- Hangs a spray nozzle's rod beneath a drone's arm.
- Datum: the flat seat under the arm, z = 0, facing down. It has two tapped M3 holes at (11, 5) and (−11, −5), with 5 mm of thread.
- Rod: 12 mm outside, upright on the z axis, its top at z = −33. No liquid passes through it.
- A rubbery tube, 19 mm outside, 11.3 mm bore and 42 mm long, joins this part to the rod. It must be able to bend when the rod hits a crop, and spring back.
- Loads: the nozzle's weight, well under 1 N, and those knocks.
- Pesticides, fertiliser, sunlight; light weight matters.
- 1,200 a year.

The soft tube has to grip both sides alike, so this part ends in a 12 mm spigot, the rod's own diameter. The spigot is 21 mm long and stops 2 mm short of the rod. The tube takes hold of 21 mm above the gap and 19 mm below it, and the gap is where it bends.

Above the spigot is a round flange, 31 mm across. The screws sit 12.1 mm off centre and their 5.5 mm heads reach out to 14.8 mm, so the flange supports them fully. Inward they reach to 9.3 mm, and the tube, stretched from 11.3 to 12 mm inside, swells to 9.7 mm in radius. Each head so dents the tube's top end by 0.4 mm, a tenth of its wall, and the soft tube gives way there. At 10 mm thick it spreads a knock over the seat, and M3 × 14 screws leave 4 mm in the thread.

Acetal stands up to wet and most farm sprays, weighs half as much as aluminium and needs no coating. It must be a black, UV-stabilised grade, because plain acetal turns chalky and brittle in sunlight. The shape is round but for two 3.4 mm holes, so it is turned from rod and drilled in a jig. A 0.5 mm chamfer lets the tube slip on without tearing.

The model, in build123d:

```python
"""Nozzle mount."""

from collections import namedtuple
from build123d import *

Z = Vector(0, 0, 1)
UP = (Align.CENTER, Align.CENTER, Align.MIN)
PITCH = {3: 0.5, 4: 0.7, 5: 0.8}
M3_CLEAR = 3.4
LEAD_IN = 0.5
Bore = namedtuple("Bore", "at along d depth thread", defaults=[0])  # thread: the tapped length
NOZZLE_SCREW = (11, 5)
NOZZLE_SCREWS = [(s * NOZZLE_SCREW[0], s * NOZZLE_SCREW[1]) for s in (-1, 1)]
NOZZLE_FLANGE = (31, 10)
ROD_D = 12
NOZZLE_MOUNT_OUT = [(ROD_D / 2 - LEAD_IN, -31), (ROD_D / 2, LEAD_IN - 31), (ROD_D / 2, -NOZZLE_FLANGE[1]), (NOZZLE_FLANGE[0] / 2, -NOZZLE_FLANGE[1]), (NOZZLE_FLANGE[0] / 2, 0)]
NOZZLE_MOUNT_HOLES = [Bore((x, y, 0), -Z, M3_CLEAR, 13) for x, y in NOZZLE_SCREWS]


def polygon(points, plane=Plane.XY, inset=0):
    with BuildSketch(plane) as outline:
        with BuildLine():
            Polyline(*points, close=True)
        make_face()
        if inset:
            offset(amount=-inset, kind=Kind.INTERSECTION)
    return outline.sketch


def half_section(outside, inside=None, axis=Axis.Z):
    """What lies between two lines of (radius, place along the axis); a solid section if there is no inner one."""
    points = outside + (inside or [(0, outside[0][1]), (0, outside[-1][1])])[::-1]
    return polygon(points if axis == Axis.Z else [(x, r) for r, x in points], Plane.XZ)


def rod(at, along, d, length, mode=Mode.ADD):
    with Locations(Plane(origin=at, z_dir=along)):
        Cylinder(d / 2, length, align=UP, mode=mode)


def drill(holes):
    """Plain and tapped holes; a tapped one runs on at its core size."""
    for at, along, d, depth, thread in holes:
        rod(at, along, d - PITCH[d] if thread else d, depth, Mode.SUBTRACT)
        if thread:
            rod(at, along, d, thread, Mode.SUBTRACT)


with BuildPart() as mount:
    revolve(half_section(NOZZLE_MOUNT_OUT))
    drill(NOZZLE_MOUNT_HOLES)

result = mount.part
```
